In the nose of a toy aircraft sits a white 5 mm LED, which shows the pilot where the front is. This piece holds it and fills the round opening about it. Datum: the lamp's axis, and a plane across it; forward is positive.

- Opening: 10.5 mm across, half in each of two shells that close from above and below.
- LED: 5 mm body, 5.8 mm flange. The flange's front is at −3.7 and the tip at +3.9. It is put in from behind; a rib stands behind it at −4.8.
- Supports in the shells, on both sides, 5.7 to 6.6 mm from the axis: they stop the piece at −0.1 and leave a horizontal slot 2.6 mm high. The nose's skin lies about 2 mm ahead.
- No screws or glue. It must not turn or rattle out in a 1 m fall.
- Quantity: 40,000 a year.

The shells close round this piece, so they can hold it without a fastener. Two flat ears, 14 mm over their tips and 2.4 mm high, lie in the slots. The supports stop them from behind, the nose's skin from the front, and the slots keep the eye from turning.

The rim is 10.4 mm across, 0.05 mm clear of the opening all round. Its face rises to 3 mm at the lamp, so the LED's dome looks out by 0.9 mm.

Behind the rim a tube runs back to −3.7, where its end stops the LED's flange. The bore is 5.1 mm, with a lead-in for fitting from behind. The rib in the shell then keeps the lamp from backing out.

I mould it in PC, which is tough enough for knocks on the nose in these thin walls. The mould parts in the plane of the ears' backs, where the rim is widest, and is gated on one ear, where the shells hide the mark.

CAD program (CadQuery, mm):

```python
"""Nose eye. The axis z points out of the nose; the rim's back lies on z = 0.

EYE_BACK and LAMP_TIP are places along the whole aircraft, where forward is negative; only their difference counts here.
"""

import cadquery as cq

PLAY = 0.1  # between mouldings
EYE_D, EYE_BACK, EYE_RIM, EYE_T = 10.4, -44.6, 2.1, 3
EAR_X, EAR_H, EAR_T = 7, 2.4, 1.3
LAMP_D, LAMP_L, LAMP_TIP = 5, 8.6, -48.5  # 5 mm LED


def turned(*profile):
    """A round body about z from corners (radius, z) or (radius, z, edge radius)."""
    points = [p[:2] for p in profile]
    section = cq.Sketch().polygon(points + points[:1])
    for r, z, edge in (p for p in profile if len(p) > 2):
        section = section.reset().vertices(cq.selectors.NearestToPointSelector((r, z, 0))).fillet(edge)
    return cq.Workplane("XZ").placeSketch(section.reset()).revolve(360, (0, 0, 0), (0, 1, 0))


seat, bore = -(LAMP_TIP + LAMP_L - 1 - EYE_BACK), (LAMP_D + PLAY) / 2
eye = turned((bore, EYE_T - 0.3), (LAMP_D / 2 + 0.4, EYE_T), (EYE_D / 2 - 0.04, EYE_RIM + 0.2, 0.6), (EYE_D / 2, 0), (LAMP_D / 2 + 1.1, 0), (LAMP_D / 2 + 1.03, seat),
             (LAMP_D / 2 + 0.2, seat), (bore, seat + 0.3))
ears = (
    cq.Workplane("XY")
    .rect(2 * EAR_X, EAR_H)
    .extrude(EAR_T)
    .cut(cq.Workplane("XY").circle(EYE_D / 2 - 1).extrude(EAR_T))
)

result = eye.union(ears)
```
